One track of a pool cleaner is driven forward only. Your pinion passes on that drive, and stands still while its shaft turns backward inside it at 107 rpm.

It meshes with an internal gear of 56 teeth, module 1.5, 20 degrees, at a centre distance of 29.25 mm; the ratio is 17:56. The gaps between its teeth are drafted, and widen inboard by 0.021 mm in each millimetre. The shaft is 10 mm, stainless, with two flats 8 mm apart that run on through your bore. Count from the clip that holds the pinion at the outer end: the internal teeth reach 13 mm inboard of it. A spring of 2 N pushes a sliding dog outward against you. Its flange face lies 10.5 mm inboard, and carries six saw teeth, 1.5 mm high, between radii of 6.4 and 10.6 mm. Their steep flanks push you forward.

With the track jammed, 2.9 N m arrives for one second. Everything runs in pool water with sand, without grease. 40,000 a year.

Running in water without grease points to acetal, and the volume to moulding: teeth, saw teeth and bore come out finished.

The ratio asks for 17 teeth. They are 9 mm wide, which fills the place between the clip and the dog. In a jam, 2.9 N m at a 12.75 mm radius is about 225 N, or some 55 MPa at the root of a single tooth. That is close to acetal's short-term limit, so the jam has to be tested. The teeth are thinned to let sand pass.

Those 55 MPa take the full width, over which the internal gear's gaps widen inboard by 0.19 mm. Teeth that thinned inboard by as much would meet them at the clip's end and stand 0.19 mm apart at the other. So the teeth thicken inboard by 0.19 mm, and the flanks meet all along. They leave the mould the same way as the hollow and the bore. In the jam their slope pushes the pinion inboard with some 2.4 N, against the dog, which friction holds on the shaft's flats.

Sharp corners at the roots would raise the stress further, so the roots are rounded to 0.4 mm, for which the internal teeth leave room. The test of the jam also covers the notch that is left.

On the inboard face stand six saw teeth to match the dog's. Shared between them, the jam puts about 9 MPa on the steep flanks. The long ramps let the dog slip over in reverse.

The bore is drafted from 10.35 to 10.18 mm, free on the shaft at its tightest. A ring-shaped hollow behind a 2.6 mm web keeps the walls even, so the teeth don't sink as they cool.

CAD program (CadQuery, mm):

```python
"""Clutch pinion. Free on the shaft; the dog drives it forward and slips over it in reverse."""

import math
import cadquery as cq

BUSH_BORE = 10.2
SEAT_DRAFT = 0.55  # on seats and bores
MODULE = 1.5
PINION = 17
PINION_WIDTH = 9
ROOT_ROUND = 0.4  # radius at the roots of the teeth
RATCHET = (6, 1.5, 10.7)  # teeth, height, radius


def tan(degrees):
    return math.tan(math.radians(degrees))


def polar(radius, degrees):
    return radius * math.cos(math.radians(degrees)), radius * math.sin(math.radians(degrees))


def post(d, z0, z1, draft=0.6):
    """A round of diameter d at z0 that narrows toward z1 by its draft; a negative draft widens it."""
    long = z1 - z0
    return cq.Workplane(obj=cq.Solid.makeCone(d / 2, d / 2 - long * tan(draft), long, cq.Vector(0, 0, z0)))


def root_round(root_r, angle, way):
    """Three points of the arc from a tooth's flank at this angle into the root, which lies toward larger (1) or smaller (-1) angles."""
    aside = math.degrees(math.asin(ROOT_ROUND / (root_r + ROOT_ROUND)))  # from the flank to the arc's centre
    x, y = polar(root_r + ROOT_ROUND, angle + way * aside)
    turns = [polar(ROOT_ROUND, angle - way * turn) for turn in (90, 135 - aside / 2, 180 - aside)]
    return [(x + dx, y + dy) for dx, dy in turns]


def teeth(count, tip, root, thin):
    """Involute teeth with one on +x; tip and root in modules, thin is taken off each tooth at the pitch circle."""
    pitch_r = count * MODULE / 2
    base_r, tip_r, root_r = pitch_r * math.cos(math.radians(20)), pitch_r + tip * MODULE, pitch_r - root * MODULE

    def involute(r):
        a = math.acos(min(base_r / r, 1))
        return math.degrees(math.tan(a) - a)

    def half(r):
        return 90 / count - math.degrees(thin / 2 / pitch_r) + involute(pitch_r) - involute(r)

    start, step = max(root_r, base_r), 360 / count
    radii = (start, (start + tip_r) / 2, tip_r)
    profile = cq.Workplane("XY").moveTo(*polar(start, -half(start)))
    for k in range(count):
        mid = k * step
        up, down = [polar(r, mid - half(r)) for r in radii], [polar(r, mid + half(r)) for r in radii[::-1]]
        after = mid + step - half(start)  # where the next tooth begins
        fall, rise = root_round(root_r, mid + half(start), 1), root_round(root_r, after, -1)[::-1]
        profile = (
            profile.threePointArc(up[1], up[2])
            .lineTo(*down[0])
            .threePointArc(down[1], down[2])
            .lineTo(*fall[0])
            .threePointArc(fall[1], fall[2])
            .threePointArc(polar(root_r, mid + step / 2), rise[0])
            .threePointArc(rise[1], rise[2])
            .lineTo(*polar(start, after))
        )
    return profile.close().val()


def cored_gear(count, hub_r, wide):
    """Drafted teeth from z = 0 up, thickest at the top to fill the internal gear's gaps, on a rim and a web that lies at the top."""
    rim_r, draft = count * MODULE / 2 - 1.25 * MODULE - 2, max(wide / PINION_WIDTH, 1)
    bottom = teeth(count, 1 - 0.06 * draft, 1.25 + 0.06 * draft, 0.1 + 0.19 * draft)
    top = teeth(count, 1, 1.25, 0.1).translate(cq.Vector(0, 0, wide))
    core = (
        cq.Workplane("XZ")
        .polyline([(hub_r, 0), (rim_r, 0), (rim_r - 0.1, wide - 2.6), (hub_r + 0.1, wide - 2.6)])
        .close()
        .revolve(360, (0, 0, 0), (0, 1, 0))
    )
    return cq.Workplane(obj=cq.Solid.makeLoft([bottom, top], True)).cut(core)


def ratchet(z):
    """Saw teeth on the face at z, whose steep flanks look clockwise."""
    count, high, radius = RATCHET
    sections = [
        cq.Wire.makePolygon(
            [cq.Vector(*polar(r, a), z + h) for r, h in ((6.4, -1), (radius - 0.1, -1), (radius - 0.1, top), (6.4, top))],
            close=True,
        )
        for a, top in ((0, high), (6, high), (48, 0.1))
    ]
    tooth = cq.Workplane(obj=cq.Solid.makeLoft(sections, True))
    return [tooth.rotate((0, 0, 0), (0, 0, 1), 360 * k / count) for k in range(count)]


pinion = cored_gear(PINION, 7, PINION_WIDTH)
for tooth in ratchet(PINION_WIDTH):
    pinion = pinion.union(tooth)
pinion = pinion.cut(post(BUSH_BORE + 0.15, 0, PINION_WIDTH, SEAT_DRAFT))

result = pinion
```
